An upright 15 mm shaft turns in ball bearings, and a wave spring washer takes out their play. The washer lies too far down to reach the lower bearing, so a part must pass its 35 N on.

Measured up from the disc on which the washer stands:

- the washer, 15.2 × 22 mm, works at a height of 0.9 mm;
- the bearing, 15 × 32 × 9 mm, has its lower face at 9.5 mm;
- from 6.5 to 9.5 mm the fixed bearing housing surrounds the shaft with a 27 mm bore.

The part turns with the shaft, at up to half a turn a second. It must slide freely and press on the inner ring only, whose shoulder is about 20.5 mm across. Make 300 yearly, for a dry place inside an instrument.

Between the washer at 0.9 mm and the bearing at 9.5 mm there is room for a sleeve exactly 8.6 mm long. Its length sets the washer's working height, and so the preload, which is why it is faced to size.

The bore is 15.2 mm, so the sleeve follows the washer along the 15 mm shaft without sticking. The outside is 20 mm. That covers most of the washer and stays inside the inner ring's 20.5 mm shoulder, so it cannot rub on the bearing's seal. It passes the fixed 27 mm bore with 3.5 mm to spare all round.

I turn it from stainless 303 tube, which machines freely and gives the spring washer a harder face than aluminium would. Chamfers of 0.3 mm break the outer edges.

CAD program (build123d, mm):

```python
"""Swivel sleeve, drawn at its height in the instrument: the top of the disc, from which the brief measures, lies at z = 37.5."""

from build123d import *

SHEET = 1.5
BEARING_FLOOR = 47
SWIVEL_BEARING = (15, 32, 9)
COLLAR = 2
SWIVEL_WAVE = (15.2, 22, 0.25, 0.9)
PULLEY_Z = 20
PULLEY_L = 16
DISC_Z = PULLEY_Z + PULLEY_L


def outline(points, plane=Plane.XY, bevel=False):
    """A sketch through (a, b) corners; a third number rounds that corner, or bevels it."""
    with BuildSketch(plane) as sketch:
        with BuildLine():
            Polyline(*[p[:2] for p in points], close=True)
        make_face()
        for a, b, size in (p for p in points if len(p) > 2 and p[2]):
            (chamfer if bevel else fillet)(sketch.vertices().sort_by_distance((a, b, 0))[0], size)
    return sketch.sketch


def lathe(*points):
    """The half section of a round piece: (radius, z) corners, with a chamfer as the third number."""
    return outline(points, Plane.XZ, bevel=True)


def sleeve(bore, outside, z0, z1):
    with BuildPart() as tube:
        revolve(lathe((bore / 2, z0), (outside / 2, z0, 0.3), (outside / 2, z1, 0.3), (bore / 2, z1)))
    return tube.part


bearing = SWIVEL_BEARING
wave = SWIVEL_WAVE

result = sleeve(bearing[0] + 0.2, bearing[0] + 2 * COLLAR + 1, DISC_Z + SHEET + wave[3], BEARING_FLOOR)
```
